In this small stepping motor the shaft also holds a lead screw. Lengths are from its screw end.

- Lead screw: a 3.98 mm stub 7.5 long, then an M3 tip that ends at 13.5; its shoulder rests on the shaft's end. It is bonded and tightened to 0.4 N m, by turning the shaft from behind through an 8 mm hole.
- Front bearing: bore 5, from 10 to 14. Rear bearing: bore 4, from 33 to 38.
- Between them: a 1.5 spacer, a 7 mm lamination stack, a 2 mm axially magnetised ring (bore 5), a second stack and another spacer. The stacks' bore is 4.95, with a flat 2.07 from the axis and a land 2.42 opposite; they must not turn before their bond sets.
- The screw end turns inside an 8 mm hole. The motor's rear face is at 40.
- 31 N thrust either way, 0.06 N m.
- 2,000 a year.

A magnetic shaft would short-circuit the axial magnet, so I choose 303 stainless, which also turns well. The nose is 7 mm across and 10 long, with a 4 mm reamed bore 8 deep for the stub and an M3 thread beyond. The wide bore ends before the front bearing's seat, where only the M3 hole runs under the 5 mm diameter.

The core is 4.9, so the first bearing and the magnet slip over it. A flat 2.1 from the axis makes the shaft 4.55 across, against 4.49 in the stacks, and this 0.06 grip fixes their angle while the bond sets.

The bearing seats are ground, with a relief groove at each shoulder. The rear seat starts at 32.6, short of the bearing, so the bearing clamps the spacers and stacks. A 0.8 slot in the rear end takes a screwdriver. Tightening to 0.4 N m gives 400 / 9.9 = 40 MPa in the 3.7 mm rear relief; the slot's edges see more and are to be tested.

The part in CadQuery (millimetres):

```python
"""Rotor shaft."""

from math import radians, tan
import cadquery as cq

PITCH = {1.6: 0.35, 2: 0.4, 2.5: 0.45, 3: 0.5}
EDGE = 0.2
LEAD_IN = 0.3
SPAN = 283
PLATE_T = 7
BASE_X1 = SPAN / 2 + PLATE_T
JOURNAL_D = 4
STUB_L = 7.5
TIP_D = 3
TIP_END = 13.5
BEARING_624 = (4, 6.9, 13, 5)
BEARING_695 = (5, 7.6, 13, 4)
FRONT_L = 8
LAMINATION_T, STATOR_PLATES = 0.5, 38
STACK_L = STATOR_PLATES * LAMINATION_T
MOTOR_X = BASE_X1
STACK_X0 = MOTOR_X + FRONT_L
STACK_X1 = STACK_X0 + STACK_L
ROTOR_PLATES = 14
MAGNET_T = 2
ROTOR_L = 2 * ROTOR_PLATES * LAMINATION_T + MAGNET_T
ROTOR_X0 = STACK_X0 + (STACK_L - ROTOR_L) / 2
CORE_D = 4.9
SHAFT_FLAT = 2.1
NOSE_D, NOSE_L = 7, 10  # the shaft's hollow end, which takes the lead screw
STUB_BORE_L, STUB_DRILL_D, TIP_TAP = STUB_L + 0.5, 3.8, TIP_END + 1
SLOT_W, SLOT_DEPTH = 0.8, 1.2  # a screwdriver turns the shaft onto the lead screw's tip
RELIEF_W, RELIEF_DEPTH = 0.7, 0.15  # for the grinding wheel, at each shoulder
SHAFT_X = STACK_X0 - BEARING_695[3] - NOSE_L
CORE_START = STACK_X0 + 2 * LEAD_IN - SHAFT_X  # a taper leads the front bearing from here onto its seat
FLAT_START = ROTOR_X0 - SHAFT_X
REAR_SEAT = STACK_X1 - 0.4 - SHAFT_X  # short, so that the rear bearing clamps the spacers and the stacks
SHAFT_L = STACK_X1 + BEARING_624[3] + SLOT_DEPTH + LEAD_IN - SHAFT_X
JOURNALS = [(BEARING_695[0], NOSE_L, CORE_START), (BEARING_624[0], REAR_SEAT, SHAFT_L)]


def drill_depth(d, thread):
    """Full-diameter depth of the tap drill under a blind thread."""
    return thread + 1.5 * PITCH[d]


def drilled(d, depth, top_d, top_depth):
    """The room of a blind hole up from z = 0, ending in the drill's point; top_d is its thread or its reamed bore."""
    return revolved([
        (0, 0), (top_d / 2, 0), (top_d / 2, top_depth), (d / 2, top_depth),
        (d / 2, depth), (0, depth + d / 2 / tan(radians(70))),
    ])


def tapped(d, thread):
    return drilled(d - PITCH[d], drill_depth(d, thread), d, thread)


def revolved(profile):
    return cq.Workplane("XZ").polyline(profile).close().revolve(360, (0, 0), (0, 1))


def ring(bore, outside, length):
    return cq.Workplane("XY").circle(outside / 2).circle(bore / 2).extrude(length)


def shaft_profile(stock=0.0):
    """Radius and place of each corner of the rotor's shaft, from its nose to its rear end; stock stays on the bearing seats."""
    front, rear = [d / 2 + stock for d, *_ in JOURNALS]
    nose, core = NOSE_D / 2, CORE_D / 2
    return [
        (nose - LEAD_IN, 0), (nose, LEAD_IN), (nose, NOSE_L), (front, NOSE_L), (front, CORE_START - 2 * LEAD_IN), (core, CORE_START),
        (core, REAR_SEAT - EDGE), (core - EDGE, REAR_SEAT), (rear, REAR_SEAT), (rear, SHAFT_L - LEAD_IN), (rear - LEAD_IN, SHAFT_L),
    ]


shaft = revolved([(0, 0), *shaft_profile(), (0, SHAFT_L)])
for d, shoulder, _ in JOURNALS:
    shaft = shaft.cut(ring(d - 2 * RELIEF_DEPTH, NOSE_D, RELIEF_W).translate((0, 0, shoulder)))

flat = cq.Workplane("XY", origin=(SHAFT_FLAT, 0, FLAT_START)).box(
    CORE_D, CORE_D, REAR_SEAT - FLAT_START, centered=(False, True, False)
)
slot = cq.Workplane("XY", origin=(0, 0, SHAFT_L - SLOT_DEPTH)).box(
    SLOT_W, CORE_D, SLOT_DEPTH, centered=(True, True, False)
)
countersink = revolved([
    (0, 0), (JOURNAL_D / 2 + LEAD_IN * tan(radians(30)), 0), (JOURNAL_D / 2, LEAD_IN), (0, LEAD_IN),
])

result = (
    shaft.cut(flat)
    .cut(slot)
    .cut(drilled(STUB_DRILL_D, STUB_BORE_L + 0.5, JOURNAL_D, STUB_BORE_L))
    .cut(tapped(TIP_D, TIP_TAP))
    .cut(countersink)
)
```
